At the rear of a driverless vehicle a 2 mm steel skirt has an opening 200 mm wide that starts 52 mm above the floor; the battery comes out there. This part shuts its lower end and comes off for a battery change. Seen from behind, with x from the middle and heights from the floor, the skirt has M4 nuts at x = ±108, heights 64 and 100, and is flat to x = ±120. A safety edge below reaches up to 50. The part holds a charging block with M4 threads at x = ±56, height 79, whose contacts span x = ±42 and heights 68 to 90. At height 128 it supports a 0.2 kg door on two lugs at x = ±75, and carries an upright 22 mm key switch and an M12 socket behind that door. An 8 mm charging lead rises from the block and passes height 128 at about x = -48, 13 mm behind the skirt's face. The battery is 60 mm behind that face. It is needed 20 times a year.

One sheet with one bend covers both jobs: a front that closes the opening and a ledge that carries things. I take 2 mm DC01, laser-cut, bent and powder-coated.

The front is 232 mm wide, so it overlaps the opening for its four screws and still lies on the flat of the skirt. It starts at 51 mm, just above the safety edge. A window of 96 x 34 mm leaves the contacts free, and the block is screwed on from outside.

The ledge is 194 mm wide, which passes the 200 mm opening with 3 mm each side. Its top is at 128 mm for the door's lugs. It runs 56 mm inward, 4 mm short of the battery, and has holes of 22.5 and 12.2 mm for key switch and socket, 37 mm behind the skirt's face. The notch for the charging lead is open at the ledge's inner edge, so the panel can be drawn off past the cable. The notch ends 9 mm behind the skirt's face, and there the lead's near side lies too (13 - 4 = 9 mm): with no gap it would rub on a bare steel edge and could wear through to its copper. So after coating, the notch's three sides get a rubber edge trim for 2 mm sheet, glued on. Its back, 2 mm thick, pushes the lead 2 mm inward, where the notch has room for it. Its legs are at most 4 mm long: they end 9 - 4 = 5 mm behind the skirt's face, clear of the bend and of the door's lugs, which reach 4 mm in.

CAD program (FreeCAD, mm):

```python
"""Service panel. Carries the charging contacts, and on its ledge the door and the rescue switch. Drawn lying: y is the height above the floor."""

import FreeCAD as App
import Part
from FreeCAD import Vector

CLEARANCE = {3: 3.4, 4: 4.5, 5: 5.5, 6: 6.6, 8: 9, 10: 11}
SKIRT_T = 2
HATCH_HALF, HATCH_LOW, SERVICE_HALF, SERVICE_TOP = 100, 52, 116, 128  # the battery's way out and the panel that shuts its lower part
SERVICE_SCREWS = [(x, y) for x in (-108, 108) for y in (64, 100)]
SERVICE_LEDGE = 56
RESCUE_IN = 37
RESCUE_SWITCH = 76
RESCUE_SOCKET = 38
STOP_D = 22.5
CHARGE_HALF, CHARGE_LOW, CHARGE_TOP = 48, 62, 96
LAMP_HOLE = 12.2
CHARGE_PITCH = 112
EAST = Vector(1, 0, 0)
NORTH = Vector(0, 1, 0)
UP = Vector(0, 0, 1)
DOWN = Vector(0, 0, -1)
SOUTH = Vector(0, -1, 0)
SIDES = (-1, 1)


def level(points, z):
    return [Vector(x, y, z) for x, y in points]


def outline(points, origin=Vector(0, 0, 0), right=EAST, up=NORTH):
    """A face through the points; a third number rounds that square corner."""
    corners = [origin + right * p[0] + up * p[1] for p in points]
    starts, ends, arcs = [], [], []
    for k, p in enumerate(corners):
        r = points[k][2] if len(points[k]) == 3 else 0
        if r:
            before = (corners[k - 1] - p).normalize() * r
            after = (corners[(k + 1) % len(corners)] - p).normalize() * r
            centre = p + before + after
            middle = centre + (p - centre).normalize() * r
            starts.append(p + before)
            ends.append(p + after)
            arcs.append(Part.Arc(p + before, middle, p + after).toShape())
        else:
            starts.append(p)
            ends.append(p)
            arcs.append(None)
    edges = []
    for k in range(len(corners)):
        edges.append(Part.LineSegment(ends[k - 1], starts[k]).toShape())
        if arcs[k]:
            edges.append(arcs[k])
    return Part.Face(Part.Wire(edges))


def rectangle(x0, x1, y0, y1, r, origin=Vector(0, 0, 0), right=EAST, up=NORTH):
    return outline([(x0, y0, r), (x1, y0, r), (x1, y1, r), (x0, y1, r)], origin, right, up)


def drill(points, d, depth, way=DOWN):
    return [Part.makeCylinder(d / 2, depth, p, way) for p in points]


CHARGE_Z = (CHARGE_LOW + CHARGE_TOP) / 2
CHARGE_SCREWS = [(side * CHARGE_PITCH / 2, CHARGE_Z) for side in SIDES]
# The section (y, z) of the bent sheet, with the inner and the outer radius at the bend
SERVICE_SECTION = [
    (HATCH_LOW - 1, 0),
    (SERVICE_TOP - SKIRT_T, 0, SKIRT_T),
    (SERVICE_TOP - SKIRT_T, -SERVICE_LEDGE),
    (SERVICE_TOP, -SERVICE_LEDGE),
    (SERVICE_TOP, SKIRT_T, 2 * SKIRT_T),
    (HATCH_LOW - 1, SKIRT_T),
]
RESCUE_SPOTS = [Vector(x, SERVICE_TOP, -RESCUE_IN) for x in (RESCUE_SWITCH, RESCUE_SOCKET)]

half = HATCH_HALF - 3
sheet = outline(SERVICE_SECTION, Vector(-half, 0, 0), NORTH, UP).extrude(EAST * (2 * half))
plate = rectangle(-SERVICE_HALF, SERVICE_HALF, HATCH_LOW - 1, SERVICE_TOP - 4 * SKIRT_T, 3).extrude(UP * SKIRT_T)
part = sheet.fuse(plate).removeSplitter()

cuts = [rectangle(-66, -30, -SERVICE_LEDGE - 5, -9, 3, Vector(0, SERVICE_TOP, 0), EAST, UP).extrude(SOUTH * SKIRT_T)]  # the charging lead passes here, against a rubber edge trim with legs of at most 4
for spot, d in zip(RESCUE_SPOTS, (STOP_D, LAMP_HOLE)):
    cuts += drill([spot], d, SKIRT_T, SOUTH)
cuts.append(rectangle(-CHARGE_HALF, CHARGE_HALF, CHARGE_LOW, CHARGE_TOP, 5).extrude(UP * SKIRT_T))
cuts += drill(level(SERVICE_SCREWS + CHARGE_SCREWS, SKIRT_T), CLEARANCE[4], SKIRT_T)

result = part.cut(cuts).removeSplitter()
Part.show(result)
```
